In the shoulder of a tabletop robot, one part links two crossing servo axes: the pitch axis, which comes out of the chest, and the roll axis 18 mm below it and square to it. The pitch servo's horn faces outward, 24.5 mm inboard of the roll axis. On the roll axis, the servo's horn and an 8 mm flanged bearing take two faces 52 mm apart, centred under the pitch axis, and as the arm is raised from hanging to 90° outward, the upper end of the servo with its mount sweeps 22 mm round the roll axis, toward the pitch horn. Both horns are 20 mm discs with four M3 threads on a 14 mm circle, can be set at nearly any angle, and have a centre screw with a 5.7 mm head; the M3 heads are 5.7 × 1.65 mm. The arm and its prop ask 0.19 N m, a stalled servo 1.08 N m. It is in full view, and six are made a year.

The two axes don't meet, so a plain fork won't do. I lean its cheeks: they run from round ends on the roll axis up to a base centred 18 mm higher, on the pitch horn. It stays one laser blank of 2 mm aluminium with two straight bends, and both bearing seats are reamed in line afterwards.

The base is screwed to its horn from inside the fork, where the roll servo later turns. Its inner face is 22.5 mm from the roll axis, and the heads take 1.65 of that. I turn the hole circle by 45°, which raises the lowest head; its nearest edge then lies √(20.85² + 10.2²) = 23.2 mm from the roll axis, outside the 22 mm sweep.

A 7 mm hole in the base and the 7.99 mm seats in the cheeks let the horns' centre screws through, so bracket and horn come apart separately. Either cheek takes horn or bearing, and one part serves both shoulders.

The part in CadQuery (millimetres):

```python
"""Shoulder bracket. The roll axis is z, with the origin midway between the cheeks; +x points up and +y inboard, to the pitch servo's horn."""

import math
import cadquery as cq

M3_CLEAR = 3.4
HORN_PCD = 14
SEAT_D, SEAT_LEAD_IN = 7.99, 0.3  # N7, a light press; the flange and the screw through the inner ring hold the bearing
T, BEND_R = 2, 2  # aluminium sheet
BEND = T + BEND_R  # from a flange's outer face to the flat
U_SPAN, U_WIDTH = 56, 25
U_ARM = 24.5
SHOULDER_DROP, SHOULDER_CLOCK = 18, 45  # roll axis under the pitch axis; turn of the horns' holes in the slanted bracket

height = U_ARM
drop = SHOULDER_DROP
clock = SHOULDER_CLOCK
radius = U_WIDTH / 2

sides = [(drop + radius, height - 9), (drop - radius, height - BEND - 1)]
turns = [math.atan2(y, x) + way * math.acos(radius / math.hypot(x, y)) for (x, y), way in zip(sides, (-1, 1))]
ends = [(radius * math.cos(turn), radius * math.sin(turn)) for turn in turns]
middle = sum(turns) / 2 + math.pi

cavity = (
    cq.Workplane("XY")
    .box(4 * U_WIDTH, 2 * (height - T), U_SPAN - 2 * T)
    .edges("|X and >Y")
    .fillet(BEND_R)
)

bracket = (
    cq.Workplane("XY")
    .moveTo(*ends[0])
    .lineTo(*sides[0])
    .lineTo(drop + radius, height)
    .lineTo(drop - radius, height)
    .lineTo(*sides[1])
    .lineTo(*ends[1])
    .threePointArc((radius * math.cos(middle), radius * math.sin(middle)), ends[0])
    .close()
    .extrude(U_SPAN / 2, both=True)
    .edges("|X and >Y")
    .fillet(BEND)
    .cut(cavity)
)

# seat of the F693ZZ bearing
bracket = bracket.faces(">Z").workplane(origin=(0, 0, 0)).hole(SEAT_D)
bracket = bracket.faces("<Z or >Z").edges(cq.selectors.RadiusNthSelector(0)).chamfer(SEAT_LEAD_IN)

# 25T disc horn, four M3 on a 14 circle
bracket = (
    bracket.faces(">Z")
    .workplane(origin=(0, 0, 0))
    .polarArray(HORN_PCD / 2, clock, 360, 4)
    .hole(M3_CLEAR)
)

bracket = bracket.faces(">Y").workplane(origin=(drop, 0, 0)).hole(7, T)
bracket = (
    bracket.faces(">Y")
    .workplane(origin=(drop, 0, 0))
    .polarArray(HORN_PCD / 2, clock, 360, 4)
    .hole(M3_CLEAR, T)
)

result = bracket
```
